This part carries a floor robot's left drive wheel and houses its gears. Datum: pivot axis, x forward, y down; motor face, z outboard. The motor, 24.4 mm across, lies inboard on the pivot axis, with two M2.5 threads at y ±8.5; its pinion, 6.3 mm across, turns at z 2.8 to 7.3. The part swings 30° in a 28.3 mm seat at z −18.5 to −20.5. Gears turn on 2 mm pins at x −15 and −34; the axle, at x −55, has an 8 mm bush. Gear tip radii are 12.9, 14.8 and 17.3, between z 2 and a cover at z 12. The wheel, radius 35, begins at z −0.5; inside radius 28 it is free to z −5, save for a hub to z −2.3. A spring hook pulls rearward with 21 N at x 7, y −26, z 8.5; inboard, a switch's lever waits at x −6, y −25 for the wheel to drop, and ends at z −4. The wheel brings 18 N and 0.5 N m. 50,000 a year.

Gear centres, bush and spring load meet in one piece, so it is moulded in PA6 with 30 % glass, which creeps little.

A sleeve round the motor ends in a 28 mm journal, on which the part swings. The gear case has a 2 mm floor and 1.7 mm walls. Round the axle its outer radius is 20 mm, which leaves 1 mm beside the largest gear. A plain front wall would stand too near the motor's pinion: its inside would lie 3.11 mm from the pivot axis at the pinion's foot, and the teeth reach 3.15 mm, so they would rub. The case is therefore cored to a radius of 3.6 mm about the pivot axis, from floor to rim, which clears the teeth by 0.45 mm and leaves 1 mm of wall there. The bosses for bush and rear pin reach inboard into the wheel's dish, which gives them length without widening the drive.

The spring pulls on a horn 7 mm wide and 3 mm thick. From the sleeve to the hook are 12 mm, so 21 N × 12 mm on 24.5 mm³ is 10 MPa of bending; the hook's 7 mm offset adds about 9 MPa of twist. The hook lies in a groove 1.5 mm wide, under a head that overhangs its peg by 1.2 mm, so that it can't jump off when the wheel drops. A second peg reaches 8 mm inboard to the switch.

CAD program (CadQuery, mm):

```python
"""Left gear arm."""

import math
import cadquery as cq

WALL, DRAFT = 2, 0.6
SMALL_PILOT = 1.9
SMALL_BOSS = 5
TIGHT = 0.05
LIGHT = 0.02
TRACK = 230
WHEEL_W = 16
ARM_X = TRACK / 2 + WHEEL_W / 2 + 0.5
DROP = 30
STAGES = [(0.5, 10, 50, 0.3), (0.5, 19, 57, 0), (0.7, 12, 48, 0.3)]  # module, pinion, wheel, shift
FIRST_X, SECOND_X, ARM_L = (sum(m * (a + b) / 2 for m, a, b, _ in STAGES[:n]) for n in (1, 2, 3))
ARM_T = 12
ARM_R = 20
SLEEVE_R = 14.8
JOURNAL_R = 14
ARM_SCREWS, MOTOR_PITCH = [(-23.5, 14.3), (-23.5, -14.3), (-42, 16), (-42, -16)], 17
HORN_R = 27
HORN_W = 7
HORN_T = 3
PIN_D = 2
BUSH_D = 8
HORN = (HORN_R * math.sin(math.radians(DROP / 2)), HORN_R * math.cos(math.radians(DROP / 2)))
HOOK_D = 3.2
SPRING_X = 132
HOOK_GROOVE, HOOK_HEAD = 1.5, 1.2  # each hook lies under a head that overhangs its peg
SIDES = (1, -1)  # both ways from a middle


def polar(r, angle, about=(0, 0)):
    return about[0] + r * math.cos(math.radians(angle)), about[1] + r * math.sin(math.radians(angle))


def lean(height):
    """How far a drafted wall leans over that height."""
    return height * math.tan(math.radians(DRAFT))


def hull(*circles, grow=0, z=0):
    """A band drawn round circles (x, y, r) that are listed anticlockwise."""
    rings = [(x, y, r + grow) for x, y, r in circles]
    pairs = list(zip(rings, rings[1:] + rings[:1]))
    normals = [math.degrees(math.atan2(b[1] - a[1], b[0] - a[0]) - math.acos((a[2] - b[2]) / math.dist(a[:2], b[:2]))) for a, b in pairs]
    band = cq.Workplane("XY", origin=(0, 0, z)).moveTo(*polar(rings[0][2], normals[-1], rings[0]))
    for (a, b), start, end in zip(pairs, normals[-1:] + normals, normals):
        middle = start + (end - start) % 360 / 2
        band = band.threePointArc(polar(a[2], middle, a), polar(a[2], end, a)).lineTo(*polar(b[2], end, b))
    return band.close()


def slot(a, b, width, z=0):
    return hull((*a, width / 2), (*b, width / 2), z=z)


def post(places, d, root, tip):
    """Drafted bosses, or cored holes when cut: d across at the tip and wider at the root."""
    height = abs(tip - root)
    cone = cq.Solid.makeCone(d / 2 + lean(height), d / 2, height, cq.Vector(0, 0, root), cq.Vector(0, 0, tip - root))
    return cq.Workplane("XY").pushPoints(places).eachpoint(lambda loc: cone.moved(loc))


def lathe(*corners):
    """Revolves a polygon of (radius, height) about z."""
    return cq.Workplane("XZ").polyline(corners).close().revolve(360, (0, 0, 0), (0, 1, 0))


def hole(places, d, start, end, lead=0, taper=0):
    """Holes with a lead-in chamfer at the start."""
    way = math.copysign(lead, end - start)
    mouth = [(d / 2 + lead, start), (d / 2, start + way)] if lead else [(d / 2, start)]
    drill = lathe((0, start), *mouth, (d / 2 - taper, end), (0, end)).val()
    return cq.Workplane("XY").pushPoints(places).eachpoint(lambda loc: drill.moved(loc))


def pilot(places, d, start, end):
    """Drafted holes for thread-forming screws."""
    return hole(places, d, start, end, 0.3, lean(abs(end - start)))


ORIGIN = [(0, 0)]


def arm_plan(grow=0, z=0):
    return hull((0, 8.5, 4.8), (-FIRST_X, 0, 16.5), (-ARM_L, 0, ARM_R), (-FIRST_X, 0, 16.5), (0, -8.5, 4.8), grow=grow, z=z)


GEAR_PINS, AXLE = [(-FIRST_X, 0), (-SECOND_X, 0)], [(-ARM_L, 0)]
MOTOR_SCREWS = [(0, s * MOTOR_PITCH / 2) for s in SIDES]
HOOK_SEAT = [SPRING_X - ARM_X - s * HOOK_GROOVE / 2 for s in SIDES]


def gear_arm():
    """A gear case that swings about its motor: the sleeve round the motor is its journal."""
    room = arm_plan(-1.7, WALL).extrude(ARM_T - WALL, taper=-DRAFT).faces("<Z").edges().fillet(0.8)
    arm = (
        arm_plan()
        .extrude(ARM_T, taper=DRAFT)
        .union(post(ORIGIN, 2 * (SLEEVE_R - lean(WALL)), 0, WALL))
        .cut(room)
        .cut(post(ORIGIN, 7.2, ARM_T, WALL))  # keeps the front wall off the motor's pinion
        .cut(hole(MOTOR_SCREWS, 5.4, WALL + 1, WALL))  # flat seats for the screws' heads
        .union(post(ARM_SCREWS, SMALL_BOSS - 0.2, WALL, ARM_T))
    )
    horn = slot((0, 0), HORN, HORN_W).extrude(HORN_T).cut(arm_plan(-1).extrude(HORN_T))
    arm = arm.union(horn)

    # the spring's hook lies between a collar and a head
    peg = (
        cq.Workplane("XY", origin=(*HORN, HOOK_SEAT[0]))
        .circle((HOOK_D - 0.1) / 2)
        .extrude(HOOK_SEAT[1] - HOOK_SEAT[0])
    )
    head = slot(HORN, (HORN[0] + HOOK_HEAD, HORN[1]), HOOK_D - 0.1, HOOK_SEAT[1]).extrude(WALL)
    arm = (
        arm.union(post([HORN], HOOK_D + 1.3, HORN_T, HOOK_SEAT[0]))
        .union(peg)
        .union(head)
        .union(post([HORN], HOOK_D - 0.1, 0, -8))  # presses the switch
    )

    sleeve = lathe(
        (11, 0.5), (11, 0), (12.3, 0), (12.55, -21), (JOURNAL_R, -21), (JOURNAL_R, -18),
        (SLEEVE_R - 0.2, -18), (SLEEVE_R, 0), (SLEEVE_R, 0.5),
    )
    sleeve = sleeve.edges(cq.selectors.RadiusNthSelector(1)).fillet(0.8)
    bush = cq.Workplane("XY").pushPoints(AXLE).circle((BUSH_D + 3.4) / 2).extrude(-2)
    return (
        arm.union(sleeve)
        .union(bush)
        .union(post(GEAR_PINS, PIN_D + 2.6, 0, -3.2))
        .cut(hole(AXLE, BUSH_D - TIGHT, WALL, -2, 0.3))
        .cut(hole(GEAR_PINS, PIN_D - LIGHT, WALL, -2, 0.2))
        .cut(pilot(ARM_SCREWS, SMALL_PILOT, ARM_T, WALL))
        .cut(hole(ORIGIN, 6.3, 0, WALL))
        .cut(hole(MOTOR_SCREWS, 2.8, 0, WALL))
    )


result = gear_arm().mirror("XZ")
```
